Each side of a hand-operated ultra-high-vacuum gate valve needs a port that joins the line and gives the gate its seat; 800 are needed a year. Measured from the port's outer face, which is CF40 to ISO 3669 (70 mm across, six M6 on 58.7 mm, copper gasket), the valve's stainless steel case, 74 mm wide, begins at 15 mm, its 2.5 mm wall has a 52.0 to 52.1 mm hole, and at 17.9 mm a flat seat meets a 40 x 3.55 mm O-ring or a 52 mm metal plate. The seat takes 730 N (550 N of seal squeeze, 180 N of air), the passage is at least 30 mm clear, a seal may be dragged over its edge by careless opening, leakage stays below 5 x 10⁻⁹ mbar l/s, and bake-out reaches 150 °C.

Port and seat are one piece, so there is no joint between them to leak. The shape is round about the passage, so it is turned, then drilled and tapped; 304L is low in carbon, which suits the weld into the case.

- **Spigot:** 51.9 mm across, it passes through the wall and ends 17.9 - 15 - 2.5 = 0.4 mm proud, so the gate meets the seat and never the wall. The seat is lapped after welding, because the weld pulls it.
- **Bore:** 35 mm at its narrowest. It widens to 37 mm at the seat over 0.5 mm, a lead-in that spares a dragged seal.
- **Bolt holes:** the case leaves no room for nuts, so the M6 holes are blind. They have 10 mm of thread and are drilled to 13 mm at full width. The drill's point goes 1.5 mm deeper, which leaves 15 - 13 - 1.5 = 0.5 mm of metal. That is thin, but it holds no vacuum: the weld that seals the port lies inside the case.
- **Face:** the knife edge lies 0.65 mm deep. A leak-test groove 0.6 mm deep crosses the face between the bolts and clears the edge.

The model, in CadQuery:

```python
"""Port flange. CF40, its face on z = 0. Its spigot passes through the wall and ends in the seat."""

import math
import cadquery as cq

FACE_TO_FACE, BORE = 60, 35
CF_D, CF_T, CF_CIRCLE, CF_BOLTS, CF_BOLT = 70, 12.7, 58.7, 6, 6
CF_RECESS, CF_FLOOR, KNIFE_D, KNIFE_DEPTH, KNIFE_ANGLE = 48.3, 1.2, 41.9, 0.65, 20
CF_TAP_DEPTH = 10
LEAK_W, LEAK_DEPTH, MOUTH_D, CF_SINK = 1.5, 0.6, 35.5, 6.6
SEAT_D, SEAT_PROUD, SEAT_LEAD, SEAT_LEAD_H = 52, 0.4, 1, 0.5  # the lead-in spares a seal that is dragged over the bore
EDGE = 0.4
KNIFE_FILLET = 0.5  # at the foot of the flank
PITCH = {3: 0.5, 4: 0.7, 5: 0.8, 6: 1}  # ISO metric coarse
CASE_T = 30
WALL = 2.5
PLAY = 0.1
INSIDE = CASE_T - 2 * WALL
PORT_H, SEAT_GAP = (FACE_TO_FACE - CASE_T) / 2, INSIDE - 2 * SEAT_PROUD
NECK_D, PORT_L = CF_D - 2 * EDGE, (FACE_TO_FACE - SEAT_GAP) / 2
KNIFE_ROOT = KNIFE_DEPTH + (CF_RECESS - KNIFE_D) / 2 * math.tan(math.radians(KNIFE_ANGLE))


def ring_of(diameter, count, start=0):
    angles = [math.radians(start + 360 * i / count) for i in range(count)]
    return [(diameter / 2 * math.cos(a), diameter / 2 * math.sin(a)) for a in angles]


CF_HOLES = ring_of(CF_CIRCLE, CF_BOLTS)
KNIFE = [(BORE / 2, 0), (BORE / 2, -CF_FLOOR), (KNIFE_D / 2, -CF_FLOOR), (KNIFE_D / 2, -KNIFE_DEPTH),
         (CF_RECESS / 2, -KNIFE_ROOT), (CF_RECESS / 2, 0)]
PROFILE = [
    (MOUTH_D / 2, 0),
    (CF_D / 2 - EDGE, 0),
    (CF_D / 2, -EDGE),
    (CF_D / 2, EDGE - CF_T),
    (NECK_D / 2, -CF_T),
    (NECK_D / 2, -PORT_H),
    ((SEAT_D - PLAY) / 2, -PORT_H),
    ((SEAT_D - PLAY) / 2, -PORT_L),
    (BORE / 2 + SEAT_LEAD, -PORT_L),
    (BORE / 2, SEAT_LEAD_H - PORT_L),
    (BORE / 2, -CF_T),
    (MOUTH_D / 2, -CF_T),
]

recess = cq.Sketch().polygon(KNIFE + KNIFE[:1]).vertices("<Y").fillet(KNIFE_FILLET)
knife = cq.Workplane("XZ").placeSketch(recess).revolve(360, (0, 0, 0), (0, 1, 0))
leak = cq.Workplane("XY").rect(LEAK_W, CF_D).extrude(-LEAK_DEPTH)

flange = (
    cq.Workplane("XZ")
    .polyline(PROFILE)
    .close()
    .revolve(360, (0, 0, 0), (0, 1, 0))
    .cut(knife)
    .copyWorkplane(cq.Workplane("XY"))
    .pushPoints(CF_HOLES)
    .cskHole(CF_BOLT, CF_SINK, 90, CF_TAP_DEPTH)
    # drilled three pitches deeper than the thread
    .pushPoints(CF_HOLES)
    .hole(CF_BOLT - PITCH[CF_BOLT], CF_TAP_DEPTH + 3 * PITCH[CF_BOLT])
    .cut(leak)
)

result = flange
```
